Under the belly of an underwater vehicle a lamp and a pinger hang on a mounting block, and this cover streamlines them; the vehicle also stands on it, with about 350 N. Take x forward from the block's aft end and depth from the axis of the 229 mm hull. The block is 22 mm wide to x 47 and 38 mm wide to x 107, and ends at depth 166.5 mm, with ballast and screw heads below it to 181 mm. M4 threads enter both its sides at x 8 and 98, depth 123 mm, and at x 56, depth 161 mm. The lamp, 26 mm in diameter, shines down at x 74 from depth 184 mm, and the pinger reaches 183 mm. The cover may run from x −90 to 190 and down to 200 mm, may flood, and 12 are needed a year.

A streamlined shell with inner bosses, twelve times a year, suits powder printing in PA12: no mould, and the bosses come with the shell.

The plan is a symmetrical foil, about 200 mm long at the hull and 58 mm wide, with its leading edge raked back by 20 mm. Walls are 3 mm at the front and thicken to nearly 6 mm toward the tail. The floor's underside lies at 186 mm, so the lamp sits 2 mm back and flat ground cannot touch its glass. The lamp's hole is 27 mm.

Six 12 mm bosses reach in to the block's sides. The M4 screw heads sit in sunk seats with 6 mm of nylon under them, so the screws clamp solid material and do not bend the thin skin. The upper edge follows the hull with a 0.3 mm gap. That allows for print tolerance and lets water in and out.

The two bosses at x 98 are 8 mm long, the other four 6.5 mm. At x 98 the skin's inner face lies about 25.7 mm from the middle plane. A boss of 6.5 mm would end at 25.5 mm there, and only a sliver at its forward edge, at most 0.3 mm deep, would tie it to the shell. At 8 mm the two end at 27 mm, 1 mm or more into the skin and still under its outer face. Their screw seats lie 6 mm from the block, like the others.

CAD program (FreeCAD, mm):

```python
"""Pod fairing, drawn upside down: z is the depth under the hull's axis. The block's aft end, the brief's x 0, lies at x 473 here."""

import math
import FreeCAD as App
import Part
from FreeCAD import Vector

HULL_R = 114.5
FAIRING_WALL = 3
SIDE_GRIP = 6  # a fairing's boss under each side screw
FORE_BOSS = 8  # length of the two forward bosses, where the skin lies furthest from the block
POD_TAIL, POD_LEAD, POD_RAKE, POD_BOTTOM, POD_HALF = 424, 624, 20, 186, 29
POD_SCREWS = ((571, 123, 19), (529, 161, 19), (481, 123, 11))  # x, depth under the axis, the block's half width
LAMP_X, LAMP_D = 547, 26
CLEARANCE = {3: 3.4, 4: 4.5, 5: 5.5, 6: 6.6}
SIDES = (-1, 1)


def abeam(x, y, z):
    """z pointing outboard."""
    return App.Placement(Vector(x, y, z), App.Rotation(Vector(1, 0, 0), -math.copysign(90, y)))


POD_PLACES = [abeam(x, side * half, z) for x, z, half in POD_SCREWS for side in SIDES]


def foil(tail, lead, half, z, edge=1):
    """A NACA four-digit section that lies level at height z, with a blunt trailing edge."""
    shares = [(1 - math.cos(math.pi * k / 14)) / 2 for k in range(15)]
    width = lambda u: 10 * (half - 0.3 * edge) * (0.2969 * u ** 0.5 - 0.126 * u - 0.3516 * u ** 2 + 0.2843 * u ** 3 - 0.1036 * u ** 4) + edge * u
    points = [Vector(lead - (lead - tail) * u, side * width(u), z) for side, run in ((1, shares[::-1]), (-1, shares[1:])) for u in run]
    curve = Part.BSplineCurve()
    curve.interpolate(points)
    return Part.Wire([curve.toShape(), Part.makeLine(points[-1], points[0])])


def pod(wall):
    """The pod's body, drawn in by a wall."""
    return Part.makeLoft([
        foil(POD_TAIL + 6 * wall, POD_LEAD - wall, POD_HALF - wall, root - wall, 1.5),
        foil(POD_TAIL + 4 + 6 * wall, POD_LEAD - POD_RAKE - wall, POD_HALF - wall, POD_BOTTOM - wall, 1.5),
    ], True, True)


def seat_on_hull(shape, x0, x1, gap=0):
    hull = Part.makeCylinder(HULL_R + gap, x1 - x0)
    hull.Placement = App.Placement(Vector(x0, 0, 0), App.Rotation(Vector(0, 1, 0), 90))
    return shape.cut(hull)


def side_bosses(shape, places, length=SIDE_GRIP + 0.5):
    """A fairing's inner bosses, which reach its block, with sunk seats for the side screws."""
    boss = Part.makeCylinder(6, length)
    bore = Part.makeCylinder(CLEARANCE[4] / 2, SIDE_GRIP + 2, Vector(0, 0, -1))
    seat = Part.makeCylinder(8.4 / 2, 8, Vector(0, 0, SIDE_GRIP))
    for place in places:
        matrix = place.toMatrix()
        shape = shape.fuse(boss.transformed(matrix))
        shape = shape.cut(bore.transformed(matrix)).cut(seat.transformed(matrix))
    return shape


root = HULL_R - 15
part = pod(0).cut(pod(FAIRING_WALL))
part = seat_on_hull(part, POD_TAIL - 5, POD_LEAD + 5, 0.3)
part = side_bosses(part, POD_PLACES[:2], FORE_BOSS)
part = side_bosses(part, POD_PLACES[2:])
part = part.cut(Part.makeCylinder(LAMP_D / 2 + 0.5, 20, Vector(LAMP_X, 0, POD_BOTTOM - 10)))

result = part.removeSplitter()
Part.show(result)
```
